A camera head on top of a shop robot is open above, and this part closes it without a screw in sight; 150 are made a year. With the datum at the middle of the opening, on the seat of an inner bracket, the roof is 49 mm up along its ridge and falls from 10 mm beside the middle to 31 mm at the eaves, 75 mm out. The recess in the roof is 112 x 116 mm with 12 mm corners and has a ledge 3.2 mm below the surface, open inside its outer 4 mm; M3 screws come up through the bracket at x = -35 and 37 mm, y = ±16 mm, and reach 5 mm above the seat. The same screws hold the head's shell up against the bracket, and with it the mast's cap and its stop button, at x = 95 mm; the only other load is a resting hand.

The lid must follow a sloping roof and reach down to screws almost 50 mm below it. Sintered PA12 makes both in one piece, and it is filled and painted to match the head.

The plate is 2 mm thick, but 1.4 mm in its outer 5 mm, and lies 1 mm below the roof, with 0.4 mm of gap round its edge and 0.8 mm over the ledge. Its middle, 12 mm in from the recess's edge, rises flush with the roof and is 3 mm thick there, which stiffens it under a hand.

Four posts of 9 mm stand on the bracket's seat. They set the lid's height, so that the narrow ledge carries no clamping force. The head's shell is sintered too, and each part may be 0.3 mm out over this height: a plate 2 mm thick out to its edge would leave 0.2 mm over the ledge, which can fall short by 0.4 mm. The outer 5 mm of the plate is therefore 0.6 mm thinner from below, and the gap of 0.8 mm keeps at least 0.8 - 2 x 0.3 = 0.2 mm. Each post has a 4 mm hole, 8 mm deep, for a 4 mm long threaded insert, and 2.5 mm of wall around it. The screws pull the lid down from inside, and the top stays plain. They hold up the head's shell as well: a hard push of 100 N on the stop button pulls each of the two nearer screws with 100 x 130 / 72 / 2 = 90 N, under 2 N/mm² round its insert, which PA12 bears easily.

The model, in FreeCAD:

```python
"""Head lid.

The origin is the robot's, on the floor; the middle of the opening, on the bracket's seat, is at x = 51, y = 0, z = 1450.
"""

import math
import FreeCAD as App
import Part
from FreeCAD import Vector

FACE_X = 116
BEVEL_DEEP = 8
LID_BORDER = 12
LID_CORNER = 5
HEAD_X, HEAD_Z, HEAD_HALF, EAVE_Z, RIDGE_Z, RIDGE_HALF = -18, 1435, 75, 1481, 1499, 10
EDGE_X = FACE_X + BEVEL_DEEP
INSERT_D = 4
INSERT_L = 4
HEAD_SCREWS = [(x, y) for x in (16, 88) for y in (-16, 16)]
BRACKET_T = 6
BRACKET_Z = 1442
CRADLE_T = 2
LID = (112, 116, 12)
LID_X = 51
LID_SINK = 1
LID_T = 2
LID_RIM, LID_RIM_T = 5, 1.4  # width and thickness of the plate's rim

RIDGE_R = 40
ROOF_SLOPE = math.atan2(RIDGE_Z - EAVE_Z, HEAD_HALF - RIDGE_HALF)


def head_body(wall=0):
    """The space under the head's roof, with straight sides well outside the lid."""
    r = RIDGE_R - wall
    arc_y = RIDGE_HALF - RIDGE_R * math.tan(ROOF_SLOPE / 2)
    arc_z = RIDGE_Z - RIDGE_R
    top, mid, end = [(arc_y + r * math.sin(a), arc_z + r * math.cos(a))
                     for a in (0, ROOF_SLOPE / 2, ROOF_SLOPE)]
    eave = (HEAD_HALF - wall * math.sin(ROOF_SLOPE), EAVE_Z - wall * math.cos(ROOF_SLOPE))
    foot = (eave[0], HEAD_Z)

    right = [Vector(HEAD_X, y, z) for y, z in (top, mid, end, eave, foot)]
    left = [Vector(HEAD_X, -y, z) for y, z in (top, mid, end, eave, foot)]
    section = Part.Wire([
        Part.Arc(right[0], right[1], right[2]).toShape(),
        Part.LineSegment(right[2], right[3]).toShape(),
        Part.LineSegment(right[3], right[4]).toShape(),
        Part.LineSegment(right[4], left[4]).toShape(),
        Part.LineSegment(left[4], left[3]).toShape(),
        Part.LineSegment(left[3], left[2]).toShape(),
        Part.Arc(left[2], left[1], left[0]).toShape(),
        Part.LineSegment(left[0], right[0]).toShape(),
    ])
    return Part.Face(section).extrude(Vector(EDGE_X - HEAD_X, 0, 0))


def lid_field(inset=0):
    length, width = LID[0] - 2 * inset, LID[1] - 2 * inset
    field = Part.makeBox(length, width, RIDGE_Z - HEAD_Z,
                         Vector(LID_X - length / 2, -width / 2, EAVE_Z - 6))
    corners = [e for e in field.Edges if e.BoundBox.ZLength > 1]
    return field.makeFillet(max(LID[2] - inset, LID_CORNER), corners)


seat = BRACKET_Z + BRACKET_T + CRADLE_T

# posts with inserts
posts = [Part.makeCylinder(4.5, RIDGE_Z - seat, Vector(x, y, seat)) for x, y in HEAD_SCREWS]

# the thin rim stays clear of the ledge
rim = lid_field(0.4).cut(head_body(LID_SINK + LID_RIM_T))
plate = lid_field(0.4 + LID_RIM).cut(head_body(LID_SINK + LID_T))
lid = rim.multiFuse([plate] + posts).common(head_body(LID_SINK))

# the middle stands flush with the roof
middle = lid_field(LID_BORDER).common(head_body()).cut(head_body(LID_SINK + LID_T))
lid = lid.fuse(middle).removeSplitter()

for x, y in HEAD_SCREWS:
    lid = lid.cut(Part.makeCylinder(INSERT_D / 2, 2 * INSERT_L, Vector(x, y, seat)))

result = lid.removeSplitter()
Part.show(result)
```
